- Hollow bolt that hangs a suction cup from a 10 mm steel plate and leads vacuum to it. 320 a year.
- Datum: the face that presses on the cup's seal. The seal is 2 mm thick and 23.8 mm across. Below it is the cup's G3/8 thread, 12 mm deep.
- The plate's underside is 18 mm above the datum; its hole is 17 mm. Thin M16 × 1.5 nuts, 8 mm high, grip it from both sides and level the cup.
- On top: a tube elbow with a G1/8 thread 6 mm long.
- If its cup hangs open at working vacuum, the stem may pass no more than about 25 l/min.
- Side load: 250 N at the cup's lip, 62 mm below the datum.
- Damp air and workshop dust pass through.

Working up from the datum, the parts stack as spanner grip, nut at 10 to 18 mm, plate to 28 mm and nut to 36 mm. The stem ends at 39 mm, which leaves 3 mm for levelling, lead-in included.

I turn it from 24 mm hexagon bar. The bar's own flats make the spanner grip, 7 mm high, and its face just covers the seal. Free-cutting steel suits the three threads, and 5 µm of chemical nickel, which coats the bore too, keeps rust out of the air.

A 6 mm bore from below and the G1/8 port from above leave a short web between them. A 1.7 mm hole through it is the jet: 2.27 mm² passes about 22 l/min.

The weakest place is the 13.6 mm relief under the lower nut. It sees 250 × 72 = 18 N m, or 76 MPa. The port's thread lies above the plate, out of the bending.

The part in FreeCAD (millimetres):

```python
"""Cup stem. G3/8 into the cup, M16 x 1.5 through the plate, G1/8 for the elbow, and a jet between bore and port."""

import FreeCAD as App
import Part
from FreeCAD import Vector
from math import cos, radians, sin, tan

M16F = (16, 1.5, 14.5)
G18 = (9.73, 0.907, 8.8)
G38 = (16.66, 1.337, 15.25)
STEM_AF, STEM_HEX, STEM_L = 24, 7, 39
STEM_NOSE, STEM_RELIEF, STEM_BORE, STEM_BORE_L, STEM_PORT, STEM_PORT_DRILL = 12, 3, 6, 34, 8, 11
STEM_JET = 1.7  # limits what an open cup draws to 22 l/min, so that the other seven cups on the same vacuum keep -65 kPa
STEM_NECKS, STEM_LEAD = (14.4, 13.6), 1.2  # thread reliefs and lead-in

ORIGIN, AXIS = Vector(0, 0, 0), Vector(0, 0, 1)


def half_section(*points):
    # in the YZ plane, so that the seams fall on a flat of the hexagon and not on a corner
    corners = [Vector(0, r, z) for r, z in points]
    return Part.Face(Part.makePolygon(corners + corners[:1]))


def hexagon(af):
    r = af / 2 / cos(radians(30))
    corners = [Vector(r * cos(radians(60 * i)), r * sin(radians(60 * i)), 0) for i in range(6)]
    return Part.Face(Part.makePolygon(corners + corners[:1]))


def hex_corners(af, z0, z1):
    """The rings that a 30 degree chamfer takes off a hexagon's corners."""
    r, rise = af / 2, af / 10 * tan(radians(30))
    return [half_section((r, z), (1.2 * r, z), (1.2 * r, z + way * rise)) for z, way in ((z0, 1), (z1, -1))]


nose, top, low, high, lead = G38[0] / 2, M16F[0] / 2, STEM_NECKS[0] / 2, STEM_NECKS[1] / 2, STEM_LEAD

part = hexagon(STEM_AF).extrude(Vector(0, 0, STEM_HEX))
for corner in hex_corners(STEM_AF, 0, STEM_HEX):
    part = part.cut(corner.revolve(ORIGIN, AXIS, 360))

stem = half_section((0, -STEM_NOSE), (nose - lead, -STEM_NOSE), (nose, lead - STEM_NOSE), (nose, -STEM_RELIEF), (low, -STEM_RELIEF), (low, 0), (high, STEM_HEX),
                    (high, STEM_HEX + STEM_RELIEF), (top, STEM_HEX + STEM_RELIEF), (top, STEM_L - lead), (top - lead, STEM_L), (0, STEM_L))
part = part.fuse(stem.revolve(ORIGIN, AXIS, 360)).removeSplitter()

part = part.cut(Part.makeCylinder(STEM_JET / 2, STEM_NOSE + STEM_L, Vector(0, 0, -STEM_NOSE)))

bore, deep = STEM_BORE / 2, STEM_BORE_L - STEM_NOSE
drill = half_section((0, -STEM_NOSE), (bore, -STEM_NOSE), (bore, deep), (0, deep + bore / tan(radians(59))))
part = part.cut(drill.revolve(ORIGIN, AXIS, 360))

port = half_section((0, STEM_L), (G18[0] / 2, STEM_L), (G18[0] / 2, STEM_L - STEM_PORT), (G18[2] / 2, STEM_L - STEM_PORT), (G18[2] / 2, STEM_L - STEM_PORT_DRILL),
                    (0, STEM_L - STEM_PORT_DRILL - G18[2] / 2 / tan(radians(59))))
part = part.cut(port.revolve(ORIGIN, AXIS, 360))

result = part
Part.show(result)
```
